Each arm of a quadcopter starts in a block held between two laminate decks. Design that block; we need 1,600 a year.

Datum: the arm tube's axis at the mouth of the fuselage socket, x outboard, z up, in mm.

- Decks at z ±13, 2 thick below and 3 above. Both have M3 clearance holes at x −7.5 and −40.5, y ±14.5, and a round 12 mm hole at x −24, y 0.
- Arm tube: aluminium, 22 outside, 19 inside, bonded in. It has a 3.1 mm hole 19 from its inner end, by which it must be set in rotation.
- Wires leave the tube inward through a grommet for a 19 mm bore.
- The socket leaves 38 of width at the mouth.
- Load: 64 N upward on the arm, 308 outboard of the datum.

The arm brings 64 N × 332 mm = 21 N m to the middle of the block. Through screws alone that would pry at thin laminate. So a peg, 11.85 mm across and 1.8 mm high, stands on each face in the deck's 12 mm hole. The decks take the moment as about 760 N each in their own planes, some 36 MPa on the laminate's edge.

I mill the block from 6061-T6: 42 mm long, 36 wide and 26 high. The tube seat is 22.1 mm, which leaves 0.05 mm all round for adhesive, and 40 mm deep. It ends on a 2 mm web with the 19 mm wire way. An M3 thread through the upper peg takes the screw that sets the tube's rotation.

Eight M3 threads, 8.5 mm deep, stand in the four corners. Between them the flanks are cut back to a width of 26 mm, which leaves about 2 mm round the bore.

The part in CadQuery (millimetres):

```python
"""Root block. Holds an inner tube between the decks; x = 0 is the socket's mouth"""

import math
import cadquery as cq

PITCH = {2: 0.4, 2.5: 0.45, 3: 0.5, 4: 0.7}
LEAD_IN = 0.4
BLOCK_L, BLOCK_W, BLOCK_H, BLOCK_BACK = 42, 36, 26, 3
BLOCK_SCREWS = {"outer": -7.5, "inner": -40.5}  # from the socket's mouth
BLOCK_SCREW_Y = 14.5
PEG_X, PEG_D, PEG_H = -24, 12, 1.8  # a peg on each face of a root block hands the arm's moment to the decks
INNER_D = 22
GLUE = 0.1  # play of a bonded seat
WIRE_WAY = 19


def tan(degrees):
    return math.tan(math.radians(degrees))


def tapped(m, depth):
    """A blind thread, with three pitches of the tap drill's hole under it."""
    core, floor = m - PITCH[m], depth + 3 * PITCH[m]
    point = 0.29 * core
    return (
        cq.Workplane("XZ")
        .polyline([
            (0, 0),
            (m / 2, 0),
            (m / 2, -depth),
            (core / 2, -depth),
            (core / 2, -floor),
            (core / 2 - point * tan(59), -floor - point),
            (0, -floor - point),
        ])
        .close()
        .revolve(360, (0, 0, 0), (0, 1, 0))
    )


tip, heel, half, waist = -BLOCK_BACK, -BLOCK_BACK - BLOCK_L, BLOCK_W / 2, BLOCK_H / 2
flank = [(tip, half), (tip - 9, half), (tip - 12, waist), (heel + 12, waist), (heel + 9, half), (heel, half)]
block = (
    cq.Workplane("XY")
    .polyline(flank + [(x, -y) for x, y in reversed(flank)])
    .close()
    .extrude(BLOCK_H / 2, both=True)
)
for inset, r in ((0, 2), (9, 1), (12, 5.5)):
    block = (
        block.edges("|Z")
        .filter(lambda e: min(abs(e.Center().x - tip + inset), abs(e.Center().x - heel - inset)) < 0.01)
        .fillet(r)
    )

peg = (
    cq.Workplane("XY", origin=(PEG_X, 0, -waist - PEG_H))
    .circle((PEG_D - 0.15) / 2)
    .extrude(BLOCK_H + 2 * PEG_H)
)
block = block.union(peg)

# A bore with a lead-in chamfer.
seat_r, floor = (INNER_D + GLUE) / 2, heel + 2
seat = (
    cq.Workplane("XY")
    .polyline([
        (tip, 0),
        (tip, seat_r + LEAD_IN),
        (tip - LEAD_IN, seat_r),
        (floor, seat_r),
        (floor, WIRE_WAY / 2),
        (heel, WIRE_WAY / 2),
        (heel, 0),
    ])
    .close()
    .revolve(360, (0, 0, 0), (1, 0, 0))
)
block = block.cut(seat)

# for the screw that clocks the tube
block = block.cut(cq.Workplane("XY", origin=(PEG_X, 0, 0)).circle(3 / 2).extrude(BLOCK_H))

thread = tapped(3, 8.5)
for x in BLOCK_SCREWS.values():
    for y in (-BLOCK_SCREW_Y, BLOCK_SCREW_Y):
        screw = thread.translate((x, y, BLOCK_H / 2))
        block = block.cut(screw).cut(screw.mirror("XY"))

result = block
```
